A drone's sprung landing arch lies in the channels of clamp blocks under the hull. This part shuts one channel from above.

Datum: the centre of the block's top face; x along the arch, y across it.
- The block is 22 mm in x and 40 in y. Its channel, 18.2 mm wide, holds an arch 18 wide.
- Two M4 screws pass through this part at y ±14, and clamp the block to the frame.
- Round spacers, 10 mm across, stand on it at the same two places and carry load on to the frame.
- A rubber strip, 22 x 16 x 1 mm, lies between arch and cap, and is squeezed to 0.8.
- The hull's skin leaves 4 mm of height above the block.
- Landing pushes the arch up with 91 N.
- Wet, muddy use. 160 a year.

The cap is a short beam: the arch pushes up in the middle, and the two spacers hold it down. A flat piece of 2 mm 6061 sheet does this within the 4 mm of height, and laser cutting shapes it in one step.

It has the block's outline, 22 x 40 mm, with 3 mm corners, so nothing sticks out to catch. Two 4.5 mm holes at ±14 pass the M4 screws.

The rubber spreads 91 N over 16 mm, so the bending moment is 45.5 x (14 - 4) = 455 N mm. On a section of 22 x 2² / 6 = 14.7 mm³ that makes 31 MPa. Yield is about 276, which leaves room for the rubber's squeeze; the arch's rocking in the clamp is to be drop-tested. Tumbling takes off the burrs next to the rubber, and paint keeps out the wet.

The model, in FreeCAD:

```python
"""Clamp cap."""

import FreeCAD as App
import Part
from FreeCAD import Vector

PLATE = 2
CLAMP_SIZE = (22, 40)
CLAMP_SCREWS = 14
CLEAR = {3: 3.4, 4: 4.5, 5: 5.5, 6: 6.6}


def pair(at, dx=0, dy=0):
    return [(at[0] + s * dx, at[1] + s * dy) for s in (-1, 1)]


width, length = CLAMP_SIZE
part = Part.makeBox(width, length, PLATE, Vector(-width / 2, -length / 2, 0))
corners = [e for e in part.Edges if e.BoundBox.ZLength > PLATE / 2]
part = part.makeFillet(3, corners)

for x, y in pair((0, 0), dy=CLAMP_SCREWS):
    part = part.cut(Part.makeCylinder(CLEAR[4] / 2, PLATE + 2, Vector(x, y, -1)))

result = part
Part.show(result)
```
